When a robot head speaks, its upper teeth show between the lips. Datum: the palate's underside, on the head's middle line; x forward from the ears, y to the side, in mm.

- Palate: 2 thick, starting at x = 54, with two holes of Ø3.6 at x = 72, y = ±16.5.
- The skin's inside is at x = 84 on the middle line.
- The lips part from 2.8 to 6.2 below the palate, over a width of 51. At rest only the teeth's edges should show; in speech the upper lip lifts by up to 6.
- Lower teeth close behind the upper ones, on an arch 28 long and 20 in half width, centred at x = 48. They rise to 1.9 below the palate.
- No biting load; wiped clean now and then.
- Must look like separate natural teeth.
- 6 a year.

One row on a common gum is easier to place than single teeth, and resin printing gives small teeth clean edges. It is printed teeth up, so that supports mark only the gum's upper face and the pegs, which the palate hides. The gum's front does show once the upper lip lifts by more than 1.3 mm, and it is as white as the teeth. Pink paint wouldn't cure that: the teeth stand only 1.5 mm out of the gum and are up to 8.1 mm wide, so they would look like stubs, and beyond 2.8 mm the palate's edge shows too. With the lip lifted by up to 6 mm, the row therefore misses the need for natural teeth. Palate and lip anchor must move up by 4.7 mm, and the teeth grow longer by as much; until then the controller must keep the lip's lift within 1.3 mm.

The edges stand 3 mm below the palate, level with the top of the lips' parting, so they just show at rest. The gum is only 1.5 mm thick, which leaves 0.4 mm above the lower teeth when the mouth shuts.

Ten teeth follow an ellipse, 33 mm long and 26 mm in half width, outside the lower arch. They cover almost the whole width of the lips. The middle ones are 8.1 mm wide and the rest 6.1 to 7.1 mm, with gaps of about 0.4 mm so that they read as single teeth. Edges are rounded by 0.8 mm.

Two pegs, 3 mm across and 1.8 mm long, enter the palate's 3.6 mm holes. The play lets the row be set straight before the glue on gum and pegs cures.

CAD program (CadQuery, mm):

```python
"""Upper teeth. A row of teeth on its gum; z = 0 is the palate's underside, and the teeth point down from it."""

from itertools import accumulate
import cadquery as cq

PALATE_Z, SHELF_T, SHELF_X = 57, 2, 47
ARCH_X, UPPER_TEETH = 48, ((33, 26), 54, (8.5, 6.5, 7.5, 7, 7))
UPPER_PEG = (72, 16.5)
PEG_D = 3

(length, half), edge, widths = UPPER_TEETH
high = PALATE_Z - edge
arch = cq.Edge.makeEllipse(
    length, half, cq.Vector(ARCH_X, 0, 0), cq.Vector(0, 0, 1), cq.Vector(1, 0, 0), 0, 90
)

row = (
    cq.Workplane("XY", origin=(ARCH_X, 0, 0))
    .ellipse(length + 2.3, half + 3.2)
    .ellipse(length - 4, half - 5)
    .extrude(-1.5)
    .intersect(
        cq.Workplane("XY", origin=(SHELF_X + 3, 0, 0)).box(100, 100, 100, centered=(False, True, True))
    )
)

for k, (end, width) in enumerate(zip(accumulate(widths), widths)):
    middle = (end - width / 2) / arch.Length()
    at, along = arch.positionAt(middle), arch.tangentAt(middle)
    for side in (1, -1):
        plane = cq.Plane(
            origin=(at.x, side * at.y, -1), xDir=(along.x, side * along.y, 0), normal=(0, 0, -1)
        )
        tooth = (
            cq.Workplane(plane)
            .box(width - 0.4, 3.2 + 0.5 * k, high - 1, centered=(True, True, False))
            .edges("|Z")
            .fillet(1.2)
            .faces("<Z")
            .edges()
            .fillet(0.8)
        )
        row = row.union(tooth)

x, y = UPPER_PEG
pegs = cq.Workplane("XY").pushPoints([(x, y), (x, -y)]).circle(PEG_D / 2).extrude(SHELF_T - 0.2)

result = row.union(pegs)
```
